- Upright between the bottom sill and the rim of a cart, behind its end panel. Two stand at each end.
- Heights are from the floor: the sill's top edge is at 150, the rim's underside at 600.
- The 3 mm panel lies on its front face, with M8 x 12 screws on the post's centre line at 325 and 574.
- At one of the two posts a signal lamp of about 0.7 kg hangs on the back. Its foot is 8 thick, with M6 x 14 screws on the centre line at 490 and 530.
- Load: someone leaning on the panel, 500 N at 325.
- Part of a welded frame; 120 a year.

A length of 50 x 12 flat bar, sawn to 450 mm, does this job with no other shaping. S235 welds easily, and strength is not critical: 500 N at 175 from the lower end gives 53 N·m, and across an M8 hole 53,000 / (42 x 12² / 6) = 53 MPa.

The 12 mm suits the threads. A panel screw reaches 9 mm into it and does not come out behind; a lamp screw reaches 6 from the other side.

All four holes stand on the centre line and go right through. Every post has the two M6 threads, though only one at each end carries a lamp, so a single piece fits all four places either way round. The holes are tapped after welding, to match the panel.

The part in FreeCAD (millimetres):

```python
"""End post, drawn lying on its back: y is the height above the floor, and z runs from the back face to the front."""

import FreeCAD as App
import Part
from FreeCAD import Vector

CLEARANCE = 50
WEB_T = 12
RIM_Z = 600
END_SILL = (100, 8)
END_POST_W = 50
SCREW_Z = (76, 325, 574)
LAMP_SCREW_Z = (490, 530)

w, bottom = END_POST_W, CLEARANCE + END_SILL[0]
tapped = [*[(0, z, 8) for z in SCREW_Z[1:]], *[(0, z, 6) for z in LAMP_SCREW_Z]]

part = Part.makeBox(w, RIM_Z - bottom, WEB_T, Vector(-w / 2, bottom, 0))
for x, z, m in tapped:
    part = part.cut(Part.makeCylinder(m / 2, WEB_T, Vector(x, z, 0)))

result = part
Part.show(result)
```
